- First link of a folding wafer arm, 170 mm from shoulder to elbow, with a belt enclosed inside.
- Datum: shoulder axis; x to the elbow; z 0 at the underside.
- Shoulder spindle: 42 mm, top at z 20, 18 mm pilot, eight M3 on a 34 mm circle.
- Fixed pulley round it: 76 mm, top at z 24.5. Blocks in its notch (radius 34 mm, floor at z 9) must stop the link opposite the elbow, with 1 kN at z 15. While the belt is set, a 3 mm timing pin at (25.1, -6.7) goes through the link into this pulley.
- Belt: 16 mm wide, middle at z 16.25. A 30 mm tensioner sits near (98, -21.5) and shifts 6 mm across.
- Elbow bearing: 55 x 10 mm, z 28 to 38, clamped by a pulley with eight M2.5 on a 68 mm circle.
- A 3 mm vacuum pipe runs above the belt to x 106, drops there inside the belt's loop, and runs on below it, at z 4.2, to the elbow. Lid and floor are 2 mm sheets; round the shoulder a screwed collar, 80 mm inside, takes the floor's place.
- The other arm's shoulder is 98 mm away; the upper link swings at z 42, and round the elbow at z 36.5.
- Bending: about 20 N m.
- Clean room; 600 a year, two per robot.

Both joints, the stop and the belt's room must agree closely, so the link is one piece of 6061-T6, milled from two sides. At 600 a year no mould is needed.

It is 94 mm wide with round ends, which leaves 4 mm between the two shoulders, and 34 mm high. The belt runs below a web at z 25, between 8 mm walls. Even without the web, the walls would carry 20 N m at 20,000 / (2 × 8 × 30² / 6) = 8 MPa.

The pipe and its clips are sunk into the web's top, so the lid lies flush. The web hangs down to z 20 to meet the spindle.

The stop lug is one with that seat. It is 11 mm deep and about 14 mm wide; 1 kN acting 5 mm below its root gives about 14 MPa.

At the elbow a 61 mm rim rises to z 37.8. The bearing stands 0.2 mm proud, so the pulley clamps it, and the rim centres that pulley. A 3 mm hole at the shoulder takes the timing pin.

CAD program (CadQuery, mm):

```python
"""Lower link. Its web reaches up to the lid, with the pipes sunk in it; the spindle's seat, the stop's lug and the clips' bosses hang under it."""

import math
import cadquery as cq

UP = 1
DOWN = -1
SIDES = (-1, 1)


def swung(x, y, angle):
    c, s = math.cos(math.radians(angle)), math.sin(math.radians(angle))
    return x * c - y * s, x * s + y * c


def bolt_circle(d, count, start=0):
    return [swung(d / 2, 0, start + 360 * k / count) for k in range(count)]


PITCH = {2.5: 0.45, 3: 0.5, 4: 0.7, 5: 0.8, 6: 1}
CLEAR = {2.5: 2.9, 3: 3.4, 4: 4.5, 5: 5.5, 6: 6.6}
COUNTERBORE = {2.5: 5, 3: 6, 4: 8, 5: 10, 6: 11}
WASHERS = {3: (7, 3.2, 0.5), 4: (9, 4.3, 0.8), 5: (10, 5.3, 1)}  # ISO 7089
EDGE, BURR = 0.5, 0.2  # broken edges and lead-ins; the same on short spigots
SLIP = 0.02
LOOM_D = 15
BRANCH_D = 10
LIMIT_D = 3
CLIPS = {LOOM_D: (12, 1.4, 5, 15.5, 5.3), **{d: (10, 1.2, 4, d / 2 + 8, 4.4) for d in (BRANCH_D, 2 * LIMIT_D, LIMIT_D)}}
LINK_L = 170
LINK_R = 47
LINK_H = 34
LID_T, LID_R, LID_END, LID_PLAY = 2, 45.7, 118, 0.1
LID_SCREWS = [(-41.5, 0)] + [(x, s * 41.5) for x in (14, 95) for s in SIDES]
COLLAR_IN = 40
COLLAR_SCREWS = [(30, s * 41.5) for s in SIDES]
FLOOR_SCREWS = [(LINK_L + 41.5, 0)] + [(x, s * 41.5) for x in (135, LINK_L) for s in SIDES]
CHAMBER_R = 39
WEB_UNDER = 20
WEB_TOP = 26.5
TUBE_WINDOW, TUBE_WINDOW_X = (38, 6), 90
JOINT_D = 55
JOINT_W = 10
JOINT_LIP = 46
LOWER_WEB = 25
ELBOW_Z = 28
ELBOW_RIM = 61
ELBOW_TOP = ELBOW_Z + JOINT_W
PIPE_CHANNEL, CLIP_ROOM, CLIP_ROOM_AT, CLIP_BOSS = 5, (61, 21), (68.5, 5.5), 9  # in the web's top; the bosses hang under it
CLAMP_RING_SCREWS = bolt_circle(68, 8)
CLAMP_RING_GAP = 0.2  # from the rim's top to the bearing's, so that the clamp ring, which is the elbow's pulley, holds the narrowest bearing too
SHOULDER_SPINDLE_D = 42
SHOULDER_PILOT = 18
SHOULDER_SCREW_START = 22.5
TIMING_D = 3
TIMING_R = 26
TIMING_ASIDE = -15
WEB_PIN = swung(TIMING_R, 0, TIMING_ASIDE)
ARM_LUG = (22, 33)
ARM_LUG_ANGLE = 15
ARM_LUG_Z = 10
PIPE_D = 3
PIPE_CLIPS = (46, 91)
ARM_REDUCER = dict(flange=74, flange_t=7, bolts=64, count=8, body=54, depth=26, face=19, end=32.5, bore=14, shaft=18, output=45, out_bolts=34, out_screw=3, input=27, in_bolts=20.5)
IDLER_TRAVEL = 6
TENSIONER, TENSIONER_SLOT, TENSIONER_SEAT = dict(d=30, width=17, stud=15, foot=19, screw=5, gap=0.5), (98, -21.5), 28  # the belt's other strand runs straight, and keeps the timing


def level(z):
    return cq.Workplane("XY", origin=(0, 0, z))


def drill(part, d, depth, mouths, z, way=DOWN):
    return part.cut(level(z).pushPoints(mouths).circle(d / 2).extrude(way * depth))


def tap(part, m, depth, mouths, z, way=DOWN):
    """A blind thread, with its core hole three pitches deeper."""
    part = drill(part, m, depth, mouths, z, way)
    return drill(part, m - PITCH[m], depth + 3 * PITCH[m], mouths, z, way)


def bore(part, d, depth, mouth, z, way=DOWN):
    """A reamed or bored hole, with its lead-in."""
    lead_in = cq.Solid.makeCone(d / 2 + EDGE, d / 2, EDGE, cq.Vector(*mouth, z), cq.Vector(0, 0, way))
    return drill(part, d, depth, [mouth], z, way).cut(cq.Workplane(obj=lead_in))


def slot(length, width, centre, z0, z1, angle=0):
    return level(z0).center(*centre).slot2D(length, width, angle).extrude(z1 - z0)


def sector(r, start, end, z0, z1):
    return (
        level(z0)
        .lineTo(*swung(r, 0, start))
        .threePointArc(swung(r, 0, (start + end) / 2), swung(r, 0, end))
        .close()
        .extrude(z1 - z0)
    )


def link_plan(radius, z0, z1):
    return slot(LINK_L + 2 * radius, 2 * radius, (LINK_L / 2, 0), z0, z1)


def lid_plan(radius, end, corner, z0, z1):
    return (
        level(z0)
        .moveTo(0, radius)
        .threePointArc((-radius, 0), (0, -radius))
        .lineTo(end, -radius)
        .lineTo(end, radius)
        .close()
        .extrude(z1 - z0)
        .edges("|Z and >X")
        .fillet(corner)
    )


def link_shell(web):
    """With the recesses for floor and lid, and the belt's room up to that height."""
    part = link_plan(LINK_R, 0, LINK_H).faces("|Z").edges().chamfer(EDGE)
    part = part.cut(link_plan(LID_R + LID_PLAY, 0, LID_T))
    part = part.cut(link_plan(CHAMBER_R, 0, web))
    part = drill(part, 2 * COLLAR_IN, web, [(0, 0)], 0, UP)
    return part.cut(lid_plan(LID_R + LID_PLAY, LID_END + LID_PLAY, 3.5, LINK_H - LID_T, LINK_H))


def idler_room(part, idler, centre, web):
    """Under the web at that height, and the slot through it."""
    d, stud = idler["d"] + 1, CLEAR[idler["screw"]]
    part = part.cut(slot(d + IDLER_TRAVEL, d, centre, 0, web, 90))
    return part.cut(slot(stud + IDLER_TRAVEL, stud, centre, web, LINK_H, 90))


def link_holes(part, pilot, spindle_screws, bearing_z, top):
    """Through the web; for the bearing, from its lip to that top; and for lid, collar, floor and clamp ring."""
    part = part.cut(slot(*TUBE_WINDOW, (TUBE_WINDOW_X, 0), WEB_UNDER, LINK_H))
    part = drill(part, 4, WEB_TOP, [(x, CLIPS[PIPE_D][3]) for x in PIPE_CLIPS], WEB_TOP)
    part = bore(part, pilot, LINK_H, (0, 0), WEB_UNDER, UP)
    part = drill(part, CLEAR[3], LINK_H, spindle_screws, 0, UP)
    part = drill(part, JOINT_LIP, top, [(LINK_L, 0)], top)
    part = bore(part, JOINT_D, top - bearing_z, (LINK_L, 0), top)
    part = tap(part, 2.5, 5, LID_SCREWS, LINK_H - LID_T)
    part = tap(part, 2.5, 6, COLLAR_SCREWS + FLOOR_SCREWS, LID_T, UP)
    return tap(part, 2.5, 6, [(LINK_L + x, y) for x, y in CLAMP_RING_SCREWS], LINK_H)


def stop_lug():
    """Two sections: the lug beside the shoulder spindle, and its root, which is one with the spindle's seat."""
    (inner, outer), seat = ARM_LUG, SHOULDER_SPINDLE_D / 2
    start, end = 180 - ARM_LUG_ANGLE, 180 + ARM_LUG_ANGLE

    def corners_on(r):
        return lambda e: abs(math.hypot(e.Center().x, e.Center().y) - r) < 1e-3 and abs(e.Center().y) > EDGE

    root = sector(outer, start, end, WEB_UNDER, LOWER_WEB).union(level(WEB_UNDER).circle(seat).extrude(LOWER_WEB - WEB_UNDER))
    root = root.edges("|Z").filter(corners_on(seat)).fillet(3.5)
    root = root.edges("|Z").filter(corners_on(outer)).fillet(1)
    free = sector(outer, start, end, ARM_LUG_Z, WEB_UNDER).cut(level(ARM_LUG_Z).circle(inner).extrude(WEB_UNDER - ARM_LUG_Z))
    return free.edges("|Z").fillet(1), root


lid, rim_top = LINK_H - LID_T, ELBOW_TOP - CLAMP_RING_GAP
lug, root = stop_lug()
screws = bolt_circle(ARM_REDUCER["out_bolts"], 8, SHOULDER_SCREW_START)
washer = WASHERS[5][0] + 1

part = idler_room(link_shell(LOWER_WEB), TENSIONER, TENSIONER_SLOT, LOWER_WEB)
part = part.union(root).union(lug)
part = part.union(
    level(WEB_UNDER)
    .pushPoints([(x, CLIPS[PIPE_D][3]) for x in PIPE_CLIPS])
    .circle(CLIP_BOSS / 2)
    .extrude(LOWER_WEB - WEB_UNDER)
)
part = part.union(
    level(LINK_H)
    .center(LINK_L, 0)
    .circle(ELBOW_RIM / 2)
    .extrude(rim_top - LINK_H)
    .faces(">Z")
    .edges()
    .chamfer(BURR)
)
part = part.cut(slot(CLIP_ROOM_AT[0] + PIPE_CHANNEL, PIPE_CHANNEL, (CLIP_ROOM_AT[0] / 2, 0), WEB_TOP, lid))
part = part.cut(level(WEB_TOP).center(*CLIP_ROOM_AT).rect(*CLIP_ROOM).extrude(lid - WEB_TOP).edges("|Z").fillet(3.5))
part = part.cut(slot(washer + IDLER_TRAVEL, washer, TENSIONER_SLOT, TENSIONER_SEAT, lid, 90))
part = drill(part, COUNTERBORE[3], lid - WEB_TOP, screws, lid)
part = bore(part, TIMING_D + SLIP, lid, WEB_PIN, lid)
part = link_holes(part, SHOULDER_PILOT, screws, ELBOW_Z, rim_top)

result = part
```
